- Keeps water and dust out between a fan's flange and the painted wall of a switch cabinet, to IP54.
- It lies on the flat flange round a neck 291 mm square. The wall's cut-out is 292 mm square.
- It is slipped on over spring latches that stand 296 mm apart across the left and right sides, and must not be stretched.
- Stop ribs outside it leave 309 mm in width and 304 mm in height; four small pads reduce the height to 302 mm locally.
- The gap between flange and wall is 2.8 mm at the stop and up to 3.7 mm with the latches' play.
- The latches should not be loaded with more than about 150 N.
- 20,000 a year. We have no machine that lays seals straight onto the flange.

The gap varies by 0.9 mm and the latches bear little force, so the ring must be soft and tall. Skinned polyurethane foam of 14 kPa at 25 % suits both. It is foamed in a shut mould as an endless ring, which has no joint to leak and no offcut.

The inside is 297 x 292 mm, so it passes the latches with 0.5 mm to spare on each side. The section is 5 x 5 mm. At 3.7 mm it is squeezed 26 %, at 2.8 mm 44 %.

At a quarter's squeeze the force is at most 1,198 × 5 × 0.014 = 84 N. The top edges are rounded by 2 mm, which lowers this and lets the crest follow the paint. The foot stays flat for glue. At the stop the force is higher, an estimated 130 N, to be tested.

The model, in OpenSCAD:

```openscad
// Seal. Drawn free; the cabinet wall squeezes it 26 to 44 %, with about 65 to 130 N

$fn = 96;

CUT_OUT = 292;
LEDGE = 2;
SEAL_X = CUT_OUT + 2 * LEDGE + 1;
SEAL_Y = CUT_OUT;
SEAL_R = 2;
SEAL_W = 5;
SEAL_T = 5;

TOP_R = 0.4 * SEAL_W;

// centre of the corner arcs
CORNER_X = SEAL_X / 2 - SEAL_R;
CORNER_Y = SEAL_Y / 2 - SEAL_R;

// cross-section, with x measured from the centre of the corner arcs
module section() {
    hull() {
        translate([SEAL_R, 0])
            square([SEAL_W, SEAL_T - TOP_R]);
        for (x = [SEAL_R + TOP_R, SEAL_R + SEAL_W - TOP_R])
            translate([x, SEAL_T - TOP_R])
                circle(r = TOP_R);
    }
}

module corner() {
    rotate_extrude(angle = 90)
        section();
}

module seal() {
    for (a = [0, 180])
        rotate([0, 0, a]) {
            translate([CORNER_X, CORNER_Y, 0])
                corner();
            translate([-CORNER_X, CORNER_Y, 0])
                rotate([0, 0, 90])
                    corner();
            // straight runs between the corners
            translate([CORNER_X, 0, 0])
                rotate([90, 0, 0])
                    linear_extrude(height = 2 * CORNER_Y, center = true)
                        section();
            translate([0, CORNER_Y, 0])
                rotate([90, 0, 90])
                    linear_extrude(height = 2 * CORNER_X, center = true)
                        section();
        }
}

seal();
```
